People want to see from across a room that the robot's camera is covered. Design the cover that swings over it. Positions are (up, forward) from its pivot axis; x is across.

The lens is 19 wide, centred at (28, 36). Lowered, the part hides it; raised by 80°, it must be out of the picture. The head's top front edge passes 62.4 from the axis, and the head is up to 134 wide there.

On the right a separate driven cheek, 2.4 thick, goes in last from outside, with its inner face at x = 70.1. It is held by M3 screws at (58.6, −14.6), (51.2, 32) and (−0.9, 71.9), in heat-set inserts 6 long that are melted into 4 mm holes. On the left the part turns on a 5 mm shoulder screw in a plastic bush: 7 outside, 5 long with its 1 mm flange, which is 11 across and starts at x = −67.1.

Keep it light, as a small servo lifts it. A child may grab its edge and force it, up to 2.94 N m. 100 a year.

A peaked cap is seen from further off than any slide at the lens. Its crown runs round the axis at 67 mm outside and 64.6 mm inside, so it clears the head's edge by about 2 mm through the whole swing. The front drops past the lens, and a peak 58 mm long stands out below. Raised by 80°, the peak's tip lies about 70° above the lens's line of sight.

Walls are 2.4 mm and the peak 3 mm. A hand at its tip, 141 mm from the axis, can pull with 2.94 / 0.141 = 21 N. Over 58 mm that bends the peak's root, 145 mm wide, with under 6 MPa.

The left cheek belongs to the piece; the right side stays open for the driven one, with three bosses that grow out of the wall at a slope. So it can be printed on its left cheek, with crown, front and peak as upright walls and no supports. It is blue PETG, to stand out. The bush's hole is reamed to 6.97 mm for a press fit.

The part in CadQuery (millimetres):

```python
"""Cap. Front, crown, peak and the left cheek in one piece; the right cheek is let into its open side."""

import math
import cadquery as cq

WALL = 2.4
INSERT_D = 4
INSERT_HOLE = 7.5
BOSS_D = 9
CAP_W, PEAK_T, CHEEK_R = 145, 3, 18
BROW, FRONT_L, FRONT_LEAN = (41, 58), 60, 27
PEAK_L, PEAK_DROOP, PEAK_CORNER = 58, 34, 7
CROWN_R, CROWN_END = 67, 25  # CROWN_END: degrees behind the top
PIVOT_X = -66.8
PIVOT_FLOAT = 0.3  # each way along the shoulder screw
CHEEK_X = CAP_W / 2 - WALL
CHEEK_EDGE = 4.2
BUSH_PRESS = 0.03  # the bush's hole is reamed so much under size
BUSH_OD = 7  # housing bore
BUSH_FLANGE = 11  # flange diameter
BUSH_T = 1  # flange thickness


def sin(degrees):
    return math.sin(math.radians(degrees))


def cos(degrees):
    return math.cos(math.radians(degrees))


def across(x):
    """Workplane across the cap at x, with its own x along y."""
    return cq.Workplane("YZ", origin=(x, 0, 0))


def cap_profile(wall):
    """Tail of the crown, its top, the start of its flat, and the brow, drawn in by wall."""
    slope = math.degrees(math.atan2(BROW[1], BROW[0]) - math.acos(CROWN_R / math.hypot(*BROW)))
    r, half, end = CROWN_R - wall, (90 - FRONT_LEAN - slope) / 2, CROWN_END + 2 * wall
    brow = (BROW[0] - wall * cos(slope + half) / cos(half), BROW[1] - wall * sin(slope + half) / cos(half))
    return (r * cos(end), -r * sin(end)), (r, 0), (r * cos(slope), r * sin(slope)), brow


def cap_side():
    """The cap as seen from its side, and the y and z of its peak's root and lower tip."""
    tail, top, flat, brow = cap_profile(0)
    root = (brow[0] - FRONT_L * cos(FRONT_LEAN), brow[1] + FRONT_L * sin(FRONT_LEAN))
    tip = (root[0] - PEAK_L * sin(PEAK_DROOP), root[1] + PEAK_L * cos(PEAK_DROOP))
    heel, under = [(u - PEAK_T * cos(PEAK_DROOP), v - PEAK_T * sin(PEAK_DROOP)) for u, v in (root, tip)]
    leave = CROWN_END + math.degrees(math.acos(CHEEK_R / CROWN_R))
    nape = (CHEEK_R * cos(leave), -CHEEK_R * sin(leave))
    middle = (leave + 180) / 2
    side = (
        across(-CAP_W / 2)
        .moveTo(*tail)
        .threePointArc(top, flat)
        .polyline([brow, root, tip, under, heel, (-CHEEK_R, 0)], includeCurrent=True)
        .threePointArc((CHEEK_R * cos(middle), -CHEEK_R * sin(middle)), nape)
        .close()
    )
    return side, root, under


def cap_hollow(wall):
    tail, top, flat, brow = cap_profile(wall)
    chin = (brow[0] - (FRONT_L + 10) * cos(FRONT_LEAN), brow[1] + (FRONT_L + 10) * sin(FRONT_LEAN))
    return (
        across(-CHEEK_X)
        .moveTo(*tail)
        .threePointArc(top, flat)
        .polyline([brow, chin, (-2 * CHEEK_R, 0), (0, -CROWN_R)], includeCurrent=True)
        .close()
    )


def cheek_screws():
    """Two places in the crown and one behind the front, each with the angle toward the wall."""
    r, brow = CROWN_R - WALL - CHEEK_EDGE, cap_profile(WALL + CHEEK_EDGE)[3]
    crown = [((r * cos(angle), r * sin(angle)), angle) for angle in (-14, 32)]
    return crown + [((brow[0] - 42 * cos(FRONT_LEAN), brow[1] + 42 * sin(FRONT_LEAN)), 90 - FRONT_LEAN)]


CHEEK_SCREWS = [point for point, angle in cheek_screws()]

side, root, under = cap_side()
room = cap_hollow(WALL).extrude(2 * CAP_W)
for (y, z), angle in cheek_screws():  # bosses that grow out of the wall at a slope
    plane = cq.Plane(origin=(CHEEK_X - BOSS_D, y, z), xDir=(0, cos(angle), sin(angle)), normal=(1, 0, 0))
    slot = cq.Workplane(plane).center(BOSS_D / 2, 0).slot2D(2 * BOSS_D, BOSS_D).val()
    boss = cq.Face.makeFromWires(slot)
    slope = (plane.xDir * 0.8 - cq.Vector(1, 0, 0)).normalized()
    room = room.cut(cq.Solid.extrudeLinear(boss, cq.Vector(BOSS_D, 0, 0)))
    room = room.cut(cq.Solid.extrudeLinear(boss, slope * (2 * BOSS_D)))

tail, top, flat, brow = cap_profile(0)
cap = side.extrude(CAP_W)
cap = cap.edges(cq.selectors.NearestToPointSelector((0, *brow))).fillet(WALL)
cap = (
    cap.edges()
    .filter(lambda e: abs(e.Length() - PEAK_T) < 0.01 and e.Center().z > root[1] + 1)
    .fillet(PEAK_CORNER)
)
# both sides, the rim of the peak and the tail of the crown
cap = (
    cap.edges()
    .filter(
        lambda e: abs(e.Center().x) > CAP_W / 2 - 0.01
        or (e.Center().z > under[1] - PEAK_CORNER and e.Length() > PEAK_T + 0.01)
        or (e.Center() - cq.Vector(0, *tail)).Length < 0.01
    )
    .fillet(1)
)
cap = cap.cut(room)
cap = (
    cap.copyWorkplane(across(CHEEK_X))
    .pushPoints(CHEEK_SCREWS)
    .cskHole(INSERT_D, INSERT_D + 2 * 0.3, 90, depth=INSERT_HOLE)
)

bush_x = PIVOT_X - PIVOT_FLOAT - BUSH_T
cap = cap.union(across(-CHEEK_X).circle((BUSH_FLANGE + 3) / 2).extrude(bush_x + CHEEK_X))
bush_d = BUSH_OD - BUSH_PRESS
cap = cap.copyWorkplane(across(bush_x)).pushPoints([(0, 0)]).cskHole(bush_d, bush_d + 2 * 0.3, 90)

result = cap
```
